- Clamps the outer ring of a joint's output bearing into its cap.
- Datum: axis and the bearing's rear face, z = 0, rearward positive.
- Bearing: 51 mm outside; only its outer ring, from 48.1 mm outward, may be touched. Parts up to 42.9 mm across turn inside it.
- Cap: 60.02 mm bore; floor at z = -0.1 outside the bearing, with six M2 threads on 54.8 mm.
- Ring gear, 53 to 60 mm across and 7.79 long, stands flat on the retainer. It must end before z = 9.1.
- Planet gears sweep out to 55.2 mm from z = 1.85.
- Load: 250 N along the axis and 17.7 N m of tilt.
- 1,500 pieces a year.

The ring gear and the housing leave 9.1 - 7.79 = 1.31 mm for this piece, so it is a flat washer of stock 1.2 mm stainless sheet, drawn 1.21 mm thick. That keeps 0.1 mm free behind the gear. It is cut by laser, then drilled and countersunk in a jig, and tumbled to take off burrs that would tilt the gear.

The bore of 48.1 mm touches the outer ring only. The outside of 59.8 mm drops into the cap with 0.11 mm a side.

Six small-head countersunk M2 screws, 3.6 mm across the head, end flush with the face, so the gear lies flat on them and keeps them from backing out. A common M2 head of 3.8 mm would stand 0.1 mm proud and take up all the room behind the gear. The load at the most loaded screw is about 2 × 17.7 / (6 × 0.0274) + 250 / 6 = 257 N. The bearing pushes near the bore and the rim acts as a lever, so the screw itself sees about twice that, or 250 MPa in its thread.

The cap's floor lies 0.1 mm below the bearing's face. Tightening therefore draws the rim down and presses the washer on the outer edge of the bearing's ring, while the bore lifts by up to 0.03 mm.

The model, in CadQuery:

```python
"""Bearing retainer. Clamps the main bearing's outer ring; the ring gear stands on it and covers its screws"""

import cadquery as cq

CLEARANCE = {2: 2.2, 2.5: 2.7, 3: 3.4, 4: 4.3}
MAIN_BEARING = (40, 51, 5)  # crossed rollers: 2.7 kN or 62 N m at rest, against the payload's 17.7 N m of tilt
RING_SHARE = 0.26  # of a bearing's section, for each ring and for the shoulder that touches it


def bore_shoulder(bearing):
    return round(bearing[1] - RING_SHARE * (bearing[1] - bearing[0]), 1)


RETAINER_D, RETAINER_T = 59.8, 1.21
RETAINER_SCREWS = 6
RETAINER_CIRCLE = 54.8
RETAINER_HEAD_D = 3.6

retainer = (
    cq.Workplane("XY")
    .circle(RETAINER_D / 2)
    .circle(bore_shoulder(MAIN_BEARING) / 2)
    .extrude(RETAINER_T)
    .faces(">Z")
    .workplane(origin=(0, 0, 0))
    .polarArray(RETAINER_CIRCLE / 2, 0, 360, RETAINER_SCREWS)
    .cskHole(CLEARANCE[2], RETAINER_HEAD_D, 90)
)

result = retainer
```
